Two horizontal rails make a ladder that keeps a gantry's posts from swaying. Design the inner strut that joins them; each machine has four, so 160 a year.

The rails are mild steel tubes, one above the other. Their facing flats are 199.45 mm apart and 20.6 mm from front to back, with 2.5 mm corner radii and 2 mm walls. The struts stand 274 mm either side of the ladder's middle, and there each rail has a 4 mm vent hole in its flat, on the strut's centre line. Nothing may stand out in front of or behind the rails.

When the machine stops a fast sideways move, the upper rail tries to slide along the lower one. That puts about 450 N across each strut, in the ladder's plane. The ladder is painted after it is joined.

The strut has to hold a square corner at both ends, so it is welded all round and made of the rails' own stock: S235 tube, 41.3 x 20.6 mm with 2 mm walls, sawn square to 199.45 mm.

The wide side lies in the ladder's plane. The 450 N bends the strut in an S, with 450 × 99.7 = 45 N m at each end. The section modulus that way is about 2,280 mm³, so the stress is 20 MPa. With the narrow side in the plane, the strut would be only a third as stiff.

At 20.6 mm deep it is flush with the rails front and back. The tube is left open at the ends, so the hot air of welding escapes through the rails' vent holes. It needs no holes of its own.

The model, in CadQuery:

```python
"""Strut."""

import cadquery as cq

TUBE_W, TUBE_D = 41.275, 20.637
TUBE_WALL, TUBE_R = 2, 2.5
LADDER_H = 282
STRUT_LENGTH = LADDER_H - 2 * TUBE_W


def rounded_bar(width, depth, radius):
    return cq.Workplane("XY").box(width, depth, STRUT_LENGTH).edges("|Z").fillet(radius)


outer = rounded_bar(TUBE_W, TUBE_D, TUBE_R)
bore = rounded_bar(TUBE_W - 2 * TUBE_WALL, TUBE_D - 2 * TUBE_WALL, TUBE_R - TUBE_WALL)

result = outer.cut(bore)
```
